This is the rocking leg of a 175 g walking toy; four to a robot, 120,000 a year.

Datum is the leg's pivot, a fixed 4.7 mm pin that needs a 4.9 mm hole with counterbores 0.8 mm deep, which clear its 5.6 mm collar on one side and the lips at its tip, 5.4 mm across, on the other.

- 24 mm above the pivot along the leg, a link drives it through a cross-ended pin (4.7 mm over 1.8 mm arms, 7.9 mm long). That pin must not turn in the leg.
- The line from pivot to this upper pin swings between 38 and 65 degrees from level, leaning toward the robot's middle.
- The floor is to lie 36 to 44 mm below the pivot.
- The foot should travel at least 15 mm and change height by less than 3 mm.
- Pieces run in the layers in front and behind, so the leg has 8 mm of thickness.
- Worst load: foot held, about 30 N across the leg at the upper pin, and more near the ends of the stroke.
- Smooth tables; spare holes on the kit's 8 mm pitch are welcome.

A straight leg would lean far outward and lift the body by about 12 mm at each stroke. Bending it brings the foot under the pivot. The leg runs 16 mm past the pivot, turns by 53.13 degrees and goes on for 24 mm. The foot hole is then 36 mm from the pivot; over 27.5 degrees it travels 17 mm and changes height by 2.2 mm. With the rounded end the floor lies 38 to 40 mm down.

It is a moulded ABS beam, 7.8 mm square, with nine positions at 8 mm pitch. The fourth is the pivot. The top is a cross hole that narrows from 4.70 mm at the faces to 4.62 mm at half thickness, where it grips one pair of the pin's arms; it opens into a window, so the side walls spring instead of cracking. The foot end has the same cross hole.

A held foot puts 30 N × 24 mm = 720 N mm on the section through the pivot hole, where about 55 mm³ of section modulus remains: 13 MPa, which leaves ABS room for the higher force near the ends of the stroke. Pockets between the holes keep the walls even.

CAD program (CadQuery, mm):

```python
"""Leg, lying flat: the origin is the upper pin's hole at half thickness, X runs down the leg, and the pivot is at X = 24."""

import math
import cadquery as cq

PITCH = 8
BEAM_W, BEAM_T = 7.8, 7.8
HOLE_D, HOLE_LAND = 4.9, 3.2
SEAT_DEPTH = 0.8  # counterbore for collars and lips
SEAT_D, NOTCHES, NOTCH_D = 6.3, 12, 2.1
RING_D = 7.1  # barrel round a pin hole
SIDE_WALL = 1.15
POCKET_DEPTH = 3.0
EDGE_R = 0.25
DRAFT, CASE_DRAFT = 1, 0.6
BEND = math.degrees(math.atan2(4, 3))
CROSS_D, CROSS_ARM, CROSS_GRIP, CROSS_MOUTH = 4.8, 1.86, 4.62, 0.08  # a cross hole drives by its flanks, and springs on the tips of one pair of arms
SLIT = 1.0
GRIP = BEAM_T - 2 * SEAT_DEPTH  # length of a hole between its counterbores


def polar(r, degrees):
    return r * math.cos(math.radians(degrees)), r * math.sin(math.radians(degrees))


def cross(d=CROSS_D, arm=CROSS_ARM, grip=CROSS_GRIP):
    """A cross of arms that span d along X and grip along Y."""
    return (
        cq.Sketch()
        .rect(arm, 2 * grip)
        .circle(grip / 2, mode="i")
        .rect(2 * d, arm)
        .circle(d / 2, mode="i")  # the shorter arms lie within this circle
    )


def both_ways(sketch, start=0.0, end=BEAM_T / 2, draft=DRAFT):
    """The sketch drawn up from Z = start to Z = end, narrowing on its way, and the same mirrored at a parting at Z = 0."""
    return (
        cq.Workplane("XY", origin=(0, 0, start))
        .placeSketch(sketch)
        .extrude(end - start, taper=draft)
        .mirror("XY", union=True)
    )


def pin_hole():
    """The room of a pin hole along Z, with a counterbore on each side; two core pins meet in its gripping land, and have draft behind it."""
    seat = (
        cq.Sketch()
        .circle(SEAT_D / 2 - NOTCH_D / 2)
        .parray(SEAT_D / 2 - NOTCH_D / 2, 0, 360, NOTCHES)
        .circle(NOTCH_D / 2)
        .reset()
        .clean()
    )
    mouth = (PITCH - HOLE_LAND) / 2
    mouth_r = HOLE_D / 2 + mouth * math.tan(math.radians(2 * DRAFT))
    room = (
        cq.Workplane("XZ")
        .polyline([
            (0, -PITCH / 2),
            (mouth_r, -PITCH / 2),
            (HOLE_D / 2, -HOLE_LAND / 2),
            (HOLE_D / 2, HOLE_LAND / 2),
            (mouth_r, PITCH / 2),
            (0, PITCH / 2),
        ])
        .close()
        .revolve(360, (0, 0), (0, 1))
    )
    return room.union(both_ways(seat, -PITCH / 2, -GRIP / 2, 2 * DRAFT))


def outline(path, width):
    """A round-ended band of that width along the corners of a path."""
    band = cq.Sketch()
    for (ax, ay), (bx, by) in zip(path, path[1:]):
        angle = math.degrees(math.atan2(by - ay, bx - ax))
        band = band.push([((ax + bx) / 2, (ay + by) / 2)]).slot(math.hypot(bx - ax, by - ay), width, angle)
    return band.reset().clean()


def cut_at(body, places, tool):
    """The body less the tool at each of the places."""
    shape = tool.val()
    return body.pushPoints(places).cutEach(lambda loc: shape.moved(loc))


first = 6
second = 4
bend = BEND

holes = [(k * PITCH, 0) for k in range(first)]
corner = holes[-1]
holes += [(corner[0] + polar(k * PITCH, bend)[0], polar(k * PITCH, bend)[1]) for k in range(1, second)]
path = [holes[0], corner, holes[-1]]
ends = [
    cq.Location((*holes[0], 0), (0, 0, 1), 0),
    cq.Location((*holes[-1], 0), (0, 0, 1), 180 + bend),
]

# one pocket between two neighbouring holes
pocket = (
    cq.Sketch()
    .rect(PITCH, BEAM_W - 2 * SIDE_WALL)
    .push([(-PITCH / 2, 0), (PITCH / 2, 0)])
    .circle(RING_D / 2, mode="s")
    .reset()
)
pockets = [
    cq.Location(((a[0] + b[0]) / 2, (a[1] + b[1]) / 2, 0), (0, 0, 1), 0 if k < first - 1 else bend)
    for k, (a, b) in enumerate(zip(holes, holes[1:]))
]
windows = [pockets[0], pockets[-1]]
cored = pockets[1:-1]

keyway = (
    cross(CROSS_D + CROSS_MOUTH, CROSS_ARM + CROSS_MOUTH, CROSS_GRIP + CROSS_MOUTH)
    .push([(PITCH / 4, 0)])
    .rect(PITCH / 2, SLIT + CROSS_MOUTH)  # opens into a window, so that the cross hole springs on the beam's side walls
    .reset()
    .clean()
)

part = both_ways(outline(path, BEAM_W)).faces("|Z").edges().fillet(EDGE_R)
part = cut_at(part, cored, both_ways(pocket, -BEAM_T / 2, -BEAM_T / 2 + POCKET_DEPTH))
part = cut_at(part, holes[1:-1], pin_hole())
part = cut_at(part, windows, both_ways(pocket, -BEAM_T / 2, 0))
part = cut_at(part, ends, both_ways(keyway, -BEAM_T / 2, 0, CASE_DRAFT))

result = part
```
